A robot's connector panel is screwed over an opening in a sheet-steel box. This piece keeps dust and water jets (IP65) out of the joint.

- Panel: 356 × 310 mm, flat, 3 mm sheet.
- Opening in the box: 316 × 270 mm, corners of radius 10, on the same centre. Below it the box's face is flat for only 16 mm, then bends away to the box's floor with an outside radius of 7.
- Eight M5 screws, at (±168, ±145), (0, ±145) and (±168, 0) from that centre. Each passes through a spacer 9 mm across and 2 mm high, which sets the gap between the painted faces.
- The panel comes off for service, and the seal should stay on the box.
- 500 a year.

Thin sheet bends between screws up to 168 mm apart, so the seal must be soft enough to follow it. Closed-cell EPDM foam does this with little force and doesn't soak up water. It is 3 mm thick; the spacers stop it at 2 mm, a squeeze of a third, however hard the screws are tightened.

The frame fills the whole rim, 20 mm wide. Its 9 mm holes fit round the spacers and leave 5.5 mm of foam on either side, so the seal isn't broken at the screws. Along the lower edge the outermost 4 mm lie over the box's bend, where the squeeze fades to nothing. Outside the screws there, only 1.6 mm of foam is fully squeezed; the 5.5 mm on their inner side is squeezed in full and keeps the joint shut.

It is laser-cut in one piece from self-adhesive sheet. That avoids joints at the corners, needs no cutting die at 500 a year, and keeps the gasket on the box when the panel is taken off.

CAD program (CadQuery, mm):

```python
"""Panel gasket."""

import cadquery as cq

FOAM_T, FOAM_FITTED = 3, 2  # closed-cell EPDM, squeezed 33%
PANEL_SIZE, PANEL_WINDOW = (356, 310), (316, 270)
PANEL_SCREWS = [(x, y) for x in (-168, 0, 168) for y in (-145, 0, 145) if x or y]
PANEL_SPACER = (9, 5.3, FOAM_FITTED)

window = cq.Workplane("XY").rect(*PANEL_WINDOW).extrude(FOAM_T).edges("|Z").fillet(10)

result = (
    cq.Workplane("XY")
    .rect(*PANEL_SIZE)
    .extrude(FOAM_T)
    .edges("|Z")
    .fillet(5)
    .cut(window)
    .cut(cq.Workplane("XY").pushPoints(PANEL_SCREWS).circle(PANEL_SPACER[0] / 2).extrude(FOAM_T))
)
```
